In the frame of a machine-tending cell, a horizontal rail joins two steel posts of 80 mm square tube with 5 mm walls; their facing sides are 879 mm apart, the rail's underside is level with the posts' lower ends, and its top, 80 mm higher, carries a 12 mm steel floor plate. Its outer side lies flush with the posts' outer sides, because 3 mm steel cladding runs across all three, and its share of floor, controller and switchgear is 850 N spread over its length. The hall air carries coolant mist, and 80 rails are needed a year.

Height and flush side are given, so the rail is the same 80 x 80 x 5 mm S235 tube as the posts, sawn square to 879 mm and welded between them. Strength does not size it: 850 N x 0.879 m / 8 = 93 N m, on a section modulus of about 33 cm³, is only 3 MPa. A lower section would need packing to reach the floor plate. The same tube with a 3 mm wall would not, and would save about 3.7 kg of the rail's 9.9 kg, but for 80 rails a year that is not worth a second tube in stock beside that of the posts.

Welded all round, the posts shut both ends of the tube. One 6 mm hole at mid-length lets the hot air out during welding. It is drilled through one wall only, and this wall is turned down in the frame, since the floor plate covers the top and the cladding the outside. The rail is powder-coated with the finished frame.

The model, in build123d:

```python
"""Long rail, drawn upright from one sawn end at z = 0; in the frame it lies level, with its +X side, which has the vent hole, underneath."""

import math
from collections import namedtuple
from build123d import *

WAYS = {"+X": (1, 0, 0), "-X": (-1, 0, 0), "+Y": (0, 1, 0), "-Y": (0, -1, 0), "+Z": (0, 0, 1), "-Z": (0, 0, -1)}
PITCH = {3: 0.5, 4: 0.7, 5: 0.8, 6: 1.0, 8: 1.25, 10: 1.5, 16: 2.0}
TAP_DRILL = {3: 2.5, 4: 3.3, 5: 4.2, 6: 5.0, 8: 6.8, 10: 8.5, 16: 14.0}
LEAD_IN = 0.6
Holes = namedtuple("Holes", "kind face at points d depth head sink tip", defaults=(0, 0, 140))
Flat = namedtuple("Flat", "face at outline reach")
WIDTH = 1050
SHEET = 3
EDGE_BREAK = 0.3  # the cut edges of pieces too large for the tumbler are brushed off by hand before welding and coating
TUBE, TUBE_WALL, TUBE_RADIUS = 80, 5, 10  # frame tube
BULKHEAD = 8
POST_X = (BULKHEAD + TUBE / 2, WIDTH - SHEET - TUBE / 2)
LONG_RAIL = POST_X[1] - POST_X[0] - TUBE
VENT = 6


def spot(face, at, point):
    """The point in space of a hole's mouth."""
    u, v = point[:2]
    return Vector({"X": (at, u, v), "Y": (u, at, v), "Z": (u, v, at)}[face[-1]])


def outline(corners, axis="Z", at=0):
    """A face across the axis from its corners (u, v, radius)."""
    points, arcs = [spot(axis, at, c) for c in corners], []
    for k, corner in enumerate(corners):
        here, r = points[k], corner[2] if len(corner) > 2 else 0
        back, on = (points[k - 1] - here).normalized(), (points[(k + 1) % len(points)] - here).normalized()
        half = math.radians(back.get_angle(on)) / 2
        leg = r / math.tan(half)
        arcs.append((here + back * leg, here + (back + on).normalized() * (r / math.sin(half) - r), here + on * leg) if r else (here, None, here))
    edges = []
    for (start, middle, end), following in zip(arcs, arcs[1:] + arcs[:1]):
        edges += [Edge.make_three_point_arc(start, middle, end)] if middle is not None else []
        edges += [Edge.make_line(end, following[0])] if (end - following[0]).length > 1e-6 else []
    return Face(Wire(edges))


def prism(corners, axis, start, end):
    return Solid.extrude(outline(corners, axis, start), Vector(WAYS["+" + axis]) * (end - start))


def turned(profile, axis="Z", point=(0, 0)):
    """A profile of (radius, level[, corner radius]) revolved about the axis."""
    solid = Solid.revolve(outline(profile, "Y"), 360, Axis.Z)
    return solid.moved(Plane(spot(axis, 0, point), x_dir=(0, 0, 1) if axis != "Z" else (1, 0, 0), z_dir=WAYS["+" + axis]).location)


def hole_profile(h):
    """Radius and depth along one hole, from its mouth."""
    r, cone = h.d / 2, math.tan(math.radians(90 - h.tip / 2))
    mouth = [(h.head / 2, 0), (h.head / 2, h.sink), (r, h.sink)] if h.sink else [(r + LEAD_IN, 0), (r, LEAD_IN)] if h.kind == "seat" else [(r, 0)]
    if h.kind == "tap":
        core, end = TAP_DRILL[h.d] / 2, h.depth + 2.5 * PITCH[h.d]
        return [(0, 0), *mouth, (r, h.depth), (core, h.depth), (core, end), (0, end + core * cone)]
    if h.kind == "ream":
        return [(0, 0), *mouth, (r, h.depth), (r - 0.05, h.depth), (r - 0.05, h.depth + 1), (0, h.depth + 1 + (r - 0.05) * cone)]
    return [(0, 0), *mouth, (r, h.depth), (0, h.depth + r * cone * (h.kind == "blind"))]


def removed(cut):
    """The solids that a flat or a set of holes takes away."""
    if isinstance(cut, Flat):
        return [prism(cut.outline, cut.face[1], cut.at, cut.at + cut.reach * sum(WAYS[cut.face]))]
    tool = turned([(r, -depth) for r, depth in hole_profile(cut)])
    return [tool.moved(Plane(spot(cut.face, cut.at, p), z_dir=WAYS[cut.face]).location) for p in cut.points]


def machine(*cuts):
    """Takes flats and holes out of the part that is being built."""
    add([solid for cut in cuts for solid in removed(cut)], mode=Mode.SUBTRACT)


Bar = namedtuple("Bar", "width depth wall radius length holes")  # lies along z from 0


def vent(width, length):
    return Holes("through", "+X", width / 2, [(0, length / 2)], VENT, TUBE_WALL + 1)


def frame_bar(length, *holes):
    return Bar(TUBE, TUBE, TUBE_WALL, TUBE_RADIUS, length, [vent(TUBE, length), *holes])


LONG = frame_bar(LONG_RAIL)
b = LONG
broken = False

with BuildPart() as part:
    with BuildSketch():
        RectangleRounded(b.width, b.depth, b.radius)
        RectangleRounded(b.width - 2 * b.wall, b.depth - 2 * b.wall, b.radius - b.wall, mode=Mode.SUBTRACT)
    extrude(amount=b.length)
    if broken:
        chamfer(part.faces().filter_by(Plane.XY).edges(), EDGE_BREAK)
    machine(*b.holes)

result = part.part
```
